The column of our robot arm is cast aluminium and turns in the base on a slewing joint. A rubber lip seal, 180 × 200 × 8 mm, sits in the base and keeps coolant and fine chips out. Aluminium would soon be grooved by the lip, so the column needs a running surface for it.

The column ends in a machined spigot of 174 mm diameter. Measured up from the spigot's end, its shoulder is at 11 mm, and the seal lies between 2 and 10 mm. The column goes into the seal from above, spigot first. It turns at up to 50 rpm, back and forth all day, and must not leak past the spigot either. Yearly need: 1,500.

A ring of 420 stainless steel does this: it hardens, and coolant doesn't rust it. It is turned from tube, hardened, then ground, because the lip needs a hard, smooth track without a spiral.

The outside is 180 mm for the seal. The bore is 173.9 mm, 0.1 mm tight on the spigot, which leaves a wall of about 3 mm. To slip on with 0.05 mm to spare, it must be warmed by 0.15 / (174 × 10.5 × 10⁻⁶) = 82 °C, which an oven does easily. When the joint runs warm the aluminium grows more than the steel, so the grip rises.

It fills the spigot's whole 11 mm, so the lip is on steel wherever it rests. Each outer edge has a 0.8 mm chamfer, as the lower one has to open the lip on the way in.

The model, in FreeCAD:

```python
"""Seal sleeve of A1, the slewing joint. Z counts up from the underside of the base: the spigot's end is at z = 218, its shoulder at 229."""

import FreeCAD as App
import Part
from FreeCAD import Vector

LEAD_IN = 0.5
BASE_TOP = 228
COLUMN_FOOT = BASE_TOP + 1
GEAR_PILOT = 3
A1_SEAL = (180, 200, 8)
A1_OUT = BASE_TOP - 7
SPIGOT_D, SPIGOT_END, SLEEVE_GRIP = A1_SEAL[0] - 6, A1_OUT - GEAR_PILOT, 0.1  # the column's spigot wears a hardened sleeve for the seal


def rims(shape, radius):
    """The circular edges of the given radius."""
    return [e for e in shape.Edges if isinstance(e.Curve, Part.Circle) and abs(e.Curve.Radius - radius) < 1e-4]


outside = A1_SEAL[0] / 2
inside = (SPIGOT_D - SLEEVE_GRIP) / 2
length = COLUMN_FOOT - SPIGOT_END
foot = Vector(0, 0, SPIGOT_END)

body = Part.makeCylinder(outside, length, foot).cut(Part.makeCylinder(inside, length, foot))

# a lead-in on every edge that stands out
body = body.makeChamfer(0.8, rims(body, outside))
body = body.makeChamfer(LEAD_IN, rims(body, inside))

result = body
Part.show(result)
```
